Design the pin that carries a magnet plunger's movement to the trip lever of a circuit breaker.

Millimetres; heights from the upper end of the magnet's fixed core.

- The plunger has a well of diameter 3.1, with its floor at -14.2 at rest. It rises 4 on a short circuit, pulled by the magnetic field across a 4 mm gap that the pin has to cross.
- The core has a guide hole of diameter 1.8, from -3.3 to 0.
- A return spring surrounds the pin: outside diameter 2.85, inside 2.25. It stands from -13.4 to -3.3 and presses down with 2.4 N. It must return pin and plunger together.
- With the breaker on, the lever's flat sole lies at 2.1, or up to about 2.8 with play. The pin must not touch it at rest, yet must use most of the stroke.
- Push in a heavy fault: about 30 N, estimated.
- 2,000,000 a year.

The pin crosses the magnet's working gap, so it is brass. A steel pin would lead part of the flux past the gap and weaken the pull.

The shank is 1.6 in diameter, with 0.2 of play in the core's hole and room inside the spring. At 30 N it carries 30 / 2.0 = 15 MPa, which is little for brass.

The foot is a head of diameter 2.9 and 0.8 high. It fits the plunger's well with 0.2 of play and fills the space between the well's floor and the spring. The spring thus presses the pin onto the plunger, and both return together without being joined.

The pin is 16 long, so its tip stands at 1.8. That leaves 0.3 to the lever's sole, or about 1 with play, and about 3 of the stroke still moves the lever.

It is headed from 1.6 wire. The head takes 5.3 mm³ / 2.0 mm² = 2.6 mm of wire, about 1.6 diameters, short enough to upset without buckling.

The model, in FreeCAD:

```python
"""Push pin."""

import FreeCAD as App
import Part
from FreeCAD import Vector

WELL = (-14.2, -3.3)
PUSH_D, PUSH_HEAD, PUSH_HEAD_H, PUSH_TIP = 1.6, 2.9, 0.8, 1.8

head = Part.makeCylinder(PUSH_HEAD / 2, PUSH_HEAD_H, Vector(0, 0, WELL[0]))
shank_z = WELL[0] + PUSH_HEAD_H
shank = Part.makeCylinder(PUSH_D / 2, PUSH_TIP - shank_z, Vector(0, 0, shank_z))

result = head.fuse(shank).removeSplitter()
Part.show(result)
```
